- Job: fill the gap between a rail's guide bar and the raised part of a circuit breaker cradle's side plate, so that a rivet can clamp the two without denting the plate.
- Datum: the rivet's axis. The gap is 8 mm, between flat parallel faces.
- The rivet's shank is 5 mm. It passes 5.2 mm holes in the bar and in the 3 mm steel plate.
- The bar's flat land reaches 8.9 mm from the axis on its narrower side. A window in the plate begins 8 mm from the axis.
- Load: up to 5 kN of clamping while the rivet is set, then the rail's side loads.
- Indoors, dry.
- 12,000 a year, four in each cradle.

The part has to be a stiff column 8 mm long, so I make it a plain ring: 10 mm outside, 6 mm bore, 8 mm long.

The 6 mm bore drops over the 5 mm shank without care. The 10 mm outside stays well inside the bar's land, which would take 17.8 mm, and clear of the plate's window, which would allow 16 mm. The ring's section is π/4 x (10² − 6²) = 50 mm², so 5 kN gives 100 MPa, far below the yield of drawn free-cutting steel. A thicker wall would gain nothing.

It is drilled and parted from 11SMnPb30 bar in one chucking. The length is the only size that matters, because it sets how flat the plate stays, and parting controls it directly. Zinc plating is enough indoors.

The model, in CadQuery:

```python
"""Guide spacer."""

import cadquery as cq

BOSS_RISE = 8


def make_ring(bore, outside, length):
    """A plain ring about the z axis, standing on z = 0."""
    return cq.Workplane("XY").circle(outside / 2).circle(bore / 2).extrude(length)


result = make_ring(6, 10, BOSS_RISE)
```
